Two of the four guide rollers under a slide's carriage must be moved sideways at assembly, by at least 0.3 mm either way, until they grip their rod without play. This part stands between the carriage and such a roller. From the carriage's underside, a 10 mm H7 bore goes 2.2 mm up through the lips of an 8.2 mm wide slot, with a loose M5 nut behind it that can shift sideways. A 1 mm thick washer with a 10 mm hole lies against the underside. The roller's 8.6 mm inner ring ends 6.25 mm below it, and an M5 screw from below clamps everything. The roller loads the joint with up to 83 N along the screw and 144 N across it. The base's side is 9.2 mm from the bore's axis, and a spanner can come in only from the outer side. We use 3,000 a year, indoors.

Turning the part must shift the roller, so the screw hole is 0.5 mm off the axis of the spigot that the carriage holds. That gives up to 0.5 mm either way, and the clamped screw keeps the setting.

The body is an 11 mm hexagon, 5.25 mm long, which fills the gap between washer and ring and takes a spanner from the side. Its corners reach 6.4 mm from the axis and clear the base.

The spigot is 9.95 mm across and 2.8 mm long. It passes the 1 mm washer and enters the bore by 1.8 mm, 0.4 mm short of the nut, so the screw clamps the carriage and not the spigot. Beside the 5.1 mm hole its thinnest wall is 1.9 mm.

I turn it from free-cutting hexagon steel, with both faces in one chucking, drill the hole in a jig and zinc plate it.

The part in FreeCAD (millimetres):

```python
"""Eccentric spacer, spigot up, about the bore's axis.

z = 0 is the face on the roller's inner ring, 6.25 mm below the carriage's underside.
"""

import FreeCAD as App
import Part
from FreeCAD import Vector
from math import cos, radians, sin, tan

AXIS_Z = 37  # middle of the carriage's height, above the underside of the base
CARRIAGE_H = 30
BASE_H = 20
ROD_Z = BASE_H / 2
HUB_UP = 5.75
ECCENTRIC = 0.5
WASHER_BORE = 10
WASHER_T = 1
SPACER_AF, SPACER_BEVEL = 11, 30
SPACER_L = AXIS_Z - CARRIAGE_H / 2 - WASHER_T - ROD_Z - HUB_UP
SPACER_BORE, SPACER_EDGE = 5.1, 0.3
SPIGOT_SEAT_D = WASHER_BORE  # H7, bored in the lips of the carriage's lower slots
SPIGOT_D, SPIGOT_L = SPIGOT_SEAT_D - 0.05, WASHER_T + 1.8
offset = ECCENTRIC

bevel = Part.makeCone(
    SPACER_AF / 2 - 0.1,
    SPACER_AF / 2 - 0.1 + SPACER_L / tan(radians(SPACER_BEVEL)),
    SPACER_L,
)
spigot = Part.makeCylinder(SPIGOT_D / 2, SPACER_L + SPIGOT_L)
top_edges = [e for e in spigot.Edges if e.BoundBox.ZMin > SPACER_L]
spigot = spigot.makeChamfer(SPACER_EDGE, top_edges)

corner_r = SPACER_AF / 2 / cos(radians(30))
corners = [
    Vector(corner_r * cos(radians(60 * i)), corner_r * sin(radians(60 * i)), 0)
    for i in range(6)
]
hexagon = Part.Face(Part.makePolygon(corners + corners[:1]))
bore = Part.makeCylinder(SPACER_BORE / 2, SPACER_L + SPIGOT_L + 2, Vector(offset, 0, -1))

spacer = (
    hexagon.extrude(Vector(0, 0, SPACER_L))
    .common(bevel)
    .fuse(spigot)
    .removeSplitter()
    .cut(bore)
)

result = spacer
Part.show(result)
```
